The autopilot and power board of a survey drone are reached from above, through an opening in the hull's back. This lid closes it and completes the outer shape.

Datum: middle of the recess's front edge, on its ledge; distances run aft.

- Recess: 265 mm long; 92 mm wide, narrowing over the last 135 mm to 82 mm; corners 8 mm.
- Ledge: flat for 80 mm, then falling 11 mm in 190 mm. The opening inside it starts 8 mm in from the front and sides.
- Hull's top, on the centre line: 17 mm above the ledge in front, 19 mm at 170 mm, 16 mm at the rear. It curves down by about 8 mm to the recess's sides.
- A plywood tongue, 40 mm wide, is glued under the first 14 mm.
- A latch, 36 × 7.4 mm and 12 mm deep, lies flush at the rear on the centre line, tilted 5.5°. Its 7.4 mm wide tail runs 57 mm forward, 6 mm below the top.
- The rear swings up about the tongue.
- 2,000 a year.

A lid this size should add almost nothing to the mass and should match the hull around it, so it is moulded bead foam with the hull's own outer surface.

The plan is 0.8 mm smaller than the recess all round. The ends sweep an arc as the rear lifts, and a tighter seam would rub there. The underside follows the ledge exactly, and the tool parts on that face.

Between the two ends I hollow it from below to a 5 mm skin. The hollow stops about 19 mm short of the front edge, which leaves solid foam over the whole glue area of the tongue. It also stops short of the rear, where the latch needs something to hold.

The latch slot is 7.6 mm wide, for a glue line on each side. Over the case it goes right through the top; over the tail it stays closed above. Everything opens downward, so the core forms it in one pull and the latch goes in from below.

The part in CadQuery (millimetres):

```python
"""Main hatch.

x points to the nose, y to the left, z up. The middle of the recess's front edge, on its ledge, is at x = -70, y = 0, z = 152.
"""

import math
import cadquery as cq

GLUE = 0.1  # gap of a glue line
SEAM, HATCH_SEAM = 0.5, 0.8  # gap behind the latch; round the hatch, whose ends swing
DRAFT = 1  # degrees
BODY = [
    (-811, 3, 74, 81, 77, 2, 2),
    (-790, 10, 66, 88, 77, 2, 2),
    (-720, 20, 53, 101, 77, 2.3, 2.3),
    (-620, 32, 36, 118, 78, 2.5, 2.5),
    (-520, 44, 22, 135, 81, 2.7, 2.8),
    (-420, 57, 12, 148, 84, 2.8, 3),
    (-330, 66, 5, 158, 86, 2.8, 3.3),
    (-240, 73, 1, 166, 86, 2.8, 3.5),
    (-150, 76, 0, 170, 85, 2.8, 3.5),
    (-60, 77, 0, 169, 83, 2.8, 3.5),
    (20, 77, 0, 166, 79, 2.6, 3.3),
    (90, 74, 4, 156, 73, 2.4, 3),
    (150, 64, 14, 139, 67, 2.2, 2.6),
    (195, 49, 25, 116, 63, 2.1, 2.3),
    (230, 30, 37, 91, 61, 2, 2),
]
TAIL_X = BODY[0][0]
CAP_X = BODY[-1][0]
SKIN = 5
HATCH_FRONT, HATCH_REAR, LEDGE_Z = -70, -335, 152
HATCH_PLAN = [(HATCH_REAR, 41, 8), (-200, 46, 400), (HATCH_FRONT, 46, 8)]  # x, half width, corner radius
LEDGE_LINE = [(HATCH_FRONT + 5, LEDGE_Z), (-150, LEDGE_Z), (HATCH_REAR - 5, 141)]  # x, z
HATCH_HOLLOW = [(-292, 33, 10), (-90, 37.5, 10)]
BOLT_TRAVEL = 6
LATCH_L = 36
LATCH_W = 7.4
BOLT_TAIL = -50
BOLT_RAIL = -6.4
LATCH_SLOPE = 5.5  # degrees, as the spine falls


def outline(half):
    """A sketch through corners (x, y, radius) and their mirror images."""
    corners = [*((x, -y, radius) for x, y, radius in half), *reversed(half)]
    points = [c[:2] for c in corners]
    sketch = cq.Sketch().polygon([*points, points[0]])
    for x, y, radius in corners:
        sketch = sketch.vertices(cq.selectors.NearestToPointSelector((x, y, 0))).fillet(radius).reset()
    return sketch


def station(rows, x):
    """The row at x, on curves that pass through the given rows and never overshoot them."""
    rates = [[(v - u) / (b[0] - a[0]) for u, v in zip(a, b)] for a, b in zip(rows, rows[1:])]
    slopes = [rates[0], *([2 * p * q / (p + q) if p * q > 0 else 0 for p, q in zip(a, b)] for a, b in zip(rates, rates[1:])), rates[-1]]
    k = sum(r[0] <= x for r in rows[1:-1])
    h = rows[k + 1][0] - rows[k][0]
    t = (x - rows[k][0]) / h
    return [(1 + 2 * t) * (1 - t) ** 2 * a + t * (1 - t) ** 2 * h * p + t * t * (3 - 2 * t) * b + t * t * (t - 1) * h * q for a, b, p, q in zip(rows[k], rows[k + 1], slopes[k], slopes[k + 1])]


def spine(x):
    return station(BODY, x)[3]


def hoop(x, half, bottom, top, mid, above, below):
    """A rounded section across x."""
    edges = []
    for high, power in ((top - mid, above), (bottom - mid, below)):
        turns = [k * math.pi / 200 for k in range(201)]
        fine = [cq.Vector(x, half * math.copysign(abs(math.cos(t)) ** (2 / power), math.cos(t)), mid + high * abs(round(math.sin(t), 9)) ** (2 / power)) for t in turns]
        run = [0]
        for a, b in zip(fine, fine[1:]):
            run.append(run[-1] + (b - a).Length)
        points = [fine[0]]
        for k in range(1, 12):
            s = run[-1] * k / 12
            i = sum(r <= s for r in run) - 1
            points.append(fine[i] + (fine[i + 1] - fine[i]) * ((s - run[i]) / (run[i + 1] - run[i])))
        points.append(fine[-1])
        ways = [cq.Vector(0, 0, math.copysign(run[-1] / 12, way * high)) for way in (1, -1)]
        edges.append(cq.Edge.makeSpline(points, tangents=ways, parameters=list(range(13)), scale=False))
    return cq.Wire.assembleEdges(edges)


def spread(start, end, count):
    """Places from start to end, closer together at both ends."""
    return [start + (end - start) * (0.45 * k / count + 0.275 * (1 - math.cos(math.pi * k / count))) for k in range(count + 1)]


def hull():
    return cq.Workplane(obj=cq.Solid.makeLoft([hoop(*station(BODY, x)) for x in spread(TAIL_X, CAP_X, 24)]))


def room(start, end, wall):
    """What lies a wall's thickness inside the hull."""
    hoops = []
    for x in spread(start, end, max(round((end - start) / 50), 4)):
        row, ahead = station(BODY, x), station(BODY, x + 1)
        half, bottom, top = (row[k] + way * wall * math.hypot(1, ahead[k] - row[k]) for k, way in ((1, -1), (2, 1), (3, -1)))
        hoops.append(hoop(x, half, bottom, top, *row[4:]))
    return cq.Workplane(obj=cq.Solid.makeLoft(hoops))


slope = math.radians(LATCH_SLOPE)
LATCH = cq.Plane(
    origin=(HATCH_REAR + SEAM, 0, spine(HATCH_REAR) + 0.3),
    xDir=(-math.cos(slope), 0, -math.sin(slope)),
    normal=(-math.sin(slope), 0, math.cos(slope)),
)


def hatch_recess(gap=0.0):
    plan = [(x + math.copysign(gap, -200 - x) * (x != -200), half - gap, r) for x, half, r in HATCH_PLAN]
    side = (
        cq.Workplane("XZ")
        .polyline([*LEDGE_LINE, (LEDGE_LINE[-1][0], 195), (LEDGE_LINE[0][0], 195)])
        .close()
        .extrude(60, both=True)
    )
    return cq.Workplane("XY", origin=(0, 0, 130)).placeSketch(outline(plan)).extrude(60).intersect(side)


def latch_slots():
    """For the case, and for the bolt's tail ahead of it; the latch goes in from below."""
    width = LATCH_W + 2 * GLUE
    return [
        cq.Workplane(LATCH)
        .transformed(offset=(front - GLUE, 0, -25))
        .box(3 - front + GLUE, width, top + 25, centered=(False, True, False))
        for front, top in ((-LATCH_L, 5), (BOLT_TAIL - BOLT_TRAVEL - 1, BOLT_RAIL + 0.5))
    ]


hollow = (
    cq.Workplane("XY", origin=(0, 0, 135))
    .placeSketch(outline(HATCH_HOLLOW))
    .extrude(40, taper=DRAFT)
)

hatch = hull().intersect(hatch_recess(HATCH_SEAM))
hatch = hatch.cut(room(-300, -85, SKIN).intersect(hollow))
for slot in latch_slots():
    hatch = hatch.cut(slot)

result = hatch
```
